A toy robot's black helmet has a yellow bar along each side of its jaw. Design that bar. Sizes are in mm, from the helmet's seam (z forward) and its mid-line (y).

- The jaw under it is an arch of half width 22.2, rising 37 from a line 0.5 behind the seam, with exponent 2.4 and sides leaning in 1.5°. It hardly changes over the bar's height.
- Raised bands above and below, 1.3 high, leave a channel 4.6 wide at the jaw.
- A chin block reaches y 5.1, and a cheek block reaches z 17.5.
- The bar should stand out beyond the bands and must need no paint.
- It carries no load but a child's fingers.
- Two per robot, left and right: 200,000 a year.

Since the jaw's section hardly changes over this height, I make the strip symmetrical about its own middle. The same piece then serves the other side turned over, and one cavity shape makes both.

It is injection moulded in yellow ABS, on edge, with the parting at mid-height. From there the outer face falls back and the inner face opens slightly, so both halves of the tool release.

The strip is 4.2 mm high, which leaves 0.2 mm to each band. It stands 1.85 mm off the jaw at its middle, about half a millimetre beyond the bands, and 1.3 mm at its edges. Behind it a gap of about 0.1 mm takes the cement. It starts 5.4 mm from the mid-line, clear of the chin block, and ends 19.5 mm from the seam, 2 mm short of the cheek block.

The model, in CadQuery:

```python
"""Mouth strip. It lies on the jaw's curve; the one at the other side is the same piece turned over.

The finished strip is turned: its x is the brief's y, its y is the brief's z, and its z runs up from its own mid-height.
"""

import math
import cadquery as cq

DRAFT = 1
PLAY = 0.1  # a side, between mouldings
JAW_HALF, JAW_TOP, JAW_N = 22.21341, 36.5, 2.4  # the jaw's half width, top and fullness at the mouth
MOUTH_H, MOUTH_ENDS = 4.2, (5.3, 19.5)  # ends: from the middle, from the seam


def tan(degrees):
    return math.tan(math.radians(degrees))


def section(z, half, top, n, lean):
    """An arch at height z, from 0.5 behind the helmet's seam to top. n: 2 an ellipse, 3 full, 6 nearly square. Its sides lean in."""
    high = top + 0.5
    lean = lean * high
    fine = []
    for k in range(201):
        t = k * math.pi / 200
        rise = math.sin(t) ** (2 / n) if 0 < k < 200 else 0
        across = math.copysign(abs(math.cos(t)) ** (2 / n), math.cos(t))
        fine.append(((half - lean * rise) * across, high * rise))

    # 17 points, evenly spaced along the arch
    run = [0]
    for a, b in zip(fine, fine[1:]):
        run.append(run[-1] + math.dist(a, b))
    spots = [fine[0]]
    for k in range(1, 16):
        s = run[-1] * k / 16
        i = sum(r <= s for r in run) - 1
        part = (s - run[i]) / (run[i + 1] - run[i])
        spots.append(tuple(u + (v - u) * part for u, v in zip(fine[i], fine[i + 1])))
    spots.append(fine[-1])

    points = [cq.Vector(x, y - 0.5, z) for x, y in spots]
    ways = [cq.Vector(-lean, way * high, 0).normalized() * (run[-1] / 16) for way in (1, -1)]
    return cq.Wire.assembleEdges([
        cq.Edge.makeSpline(points, tangents=ways, parameters=list(range(17)), scale=False),
        cq.Edge.makeLine(points[-1], points[0]),
    ])


def arch(*levels):
    """A solid arch through levels (z, distance out from the jaw)."""
    wires = [section(z, JAW_HALF + out, JAW_TOP + out, JAW_N, tan(1.5 * DRAFT)) for z, out in levels]
    return cq.Workplane(obj=cq.Solid.makeLoft(wires, True))


ends = (
    cq.Workplane("XY", origin=(MOUTH_ENDS[0] + PLAY, MOUTH_ENDS[1], 0))
    .rect(40 - MOUTH_ENDS[0] - PLAY, 50 - MOUTH_ENDS[1], centered=False)
    .extrude(MOUTH_H, taper=DRAFT)
)

result = (
    arch((0, 1.85), (MOUTH_H / 2 - 0.5, 1.7), (MOUTH_H / 2, 1.3))
    .cut(arch((-1, 0.08), (MOUTH_H, 0.15)))
    .intersect(ends)
    .mirror("XY", union=True)
)
```
